- What it does: keeps a hardened steel piston from rubbing on its anodised aluminium cylinder.
- Cylinder: 16 mm bore, H7.
- Piston: 15.6 mm across, with a groove 14 mm at the floor and 4.2 mm wide. The ring reaches the groove from the piston's end, over a 15.6 mm land.
- Side load about 50 N from the rack teeth, at 47 mm/s, greased once for life.
- It must not bind between -10 and 80 °C.
- 2400 a year.

A 50 N side load on a ring 4 mm wide and 16 mm across is only 0.8 MPa, so a plain plastic bearing will do. Acetal slides well on greased aluminium and turns cleanly from rod, which suits 2400 a year without a mould.

The outside is 15.94 mm. That leaves 0.06 mm in the bore, while the piston itself has 0.4 mm, so the metals stay apart. The 4 mm width has 0.2 mm of play in the groove.

A 1 mm slit does two jobs. It lets the ring spring over the 15.6 mm land, at about 0.6% strain. It also takes up heat: warmed by 60 °C, a closed ring would grow about 0.08 mm more than the cylinder, use up its 0.06 mm of play and bind. Here the slit closes a little instead.

The part in FreeCAD (millimetres):

```python
"""Guide ring. Split, so that it springs over the piston's head."""

import FreeCAD as App
import Part
from FreeCAD import Vector

GUIDE_D, GUIDE_BORE, GUIDE_W, GUIDE_SLIT = 15.94, 14, 4, 1

base = Vector(0, 0, -GUIDE_W / 2)
ring = Part.makeCylinder(GUIDE_D / 2, GUIDE_W, base)
bore = Part.makeCylinder(GUIDE_BORE / 2, GUIDE_W, base)
slit = Part.makeBox(GUIDE_D, GUIDE_SLIT, GUIDE_W, Vector(0, -GUIDE_SLIT / 2, -GUIDE_W / 2))

result = ring.cut(bore).cut(slit).removeSplitter()
Part.show(result)
```
